Two 25 x 37 x 7 ball bearings carry a robot arm's shoulder, and something must keep their outer rings 28 mm apart, face to face. They sit in an aluminium bore of 37.025 mm that narrows to 36.98 mm for the last 0.5 mm beside the lower bearing. The flat faces of the outer rings run from 32.2 to 36.6 mm diameter; the shields inside must not be touched, and a 25 mm shaft turns through the middle. A wave washer presses the pair together with 60 N, and the arm adds about 9 N. Yearly need: 20,000.

Only length and squareness matter here; the load is trifling. A ring of 36.9 mm outside and 34 mm bore has 161 mm² of section, so 69 N gives 0.4 MPa.

The outside leaves 0.08 mm in the narrowest part of the bore, so the ring drops in by hand and cannot wedge. The 34 mm bore keeps it on the flat of the outer rings, 0.9 mm clear of the shields' edge on each side. Its length is 28 mm.

Aluminium 6061 grows with the aluminium housing around it, so warmth does not shift the preload. The ring is turned and parted from tube, which wastes little metal and gives both faces square to the bore. One outer edge has a 0.3 mm chamfer.

CAD program (build123d, mm):

```python
"""Shoulder spacer."""

from build123d import *

SHOULDER_BEARING = (25, 37, 7)
SHOULDER_SEATS = (25.5, 60.5)


def polygon(*points):
    return Face(Wire.make_polygon(points))


def turned(*points):
    """A section (radius, z), revolved about z."""
    return Solid.revolve(polygon(*[(r, 0, z) for r, z in points]), 360, Axis.Z)


def spacer_sizes(bearing, seats):
    return bearing[1] - 0.1, bearing[1] - 3, seats[1] - seats[0] - bearing[2]


def spacer(outside, bore, long):
    """It stands between the outer rings of a joint's two bearings."""
    with BuildPart() as sleeve:
        add(turned((bore / 2, 0), (outside / 2, 0), (outside / 2, long - 0.3), (outside / 2 - 0.3, long), (bore / 2, long)))
    return sleeve.part


result = spacer(*spacer_sizes(SHOULDER_BEARING, SHOULDER_SEATS))
```
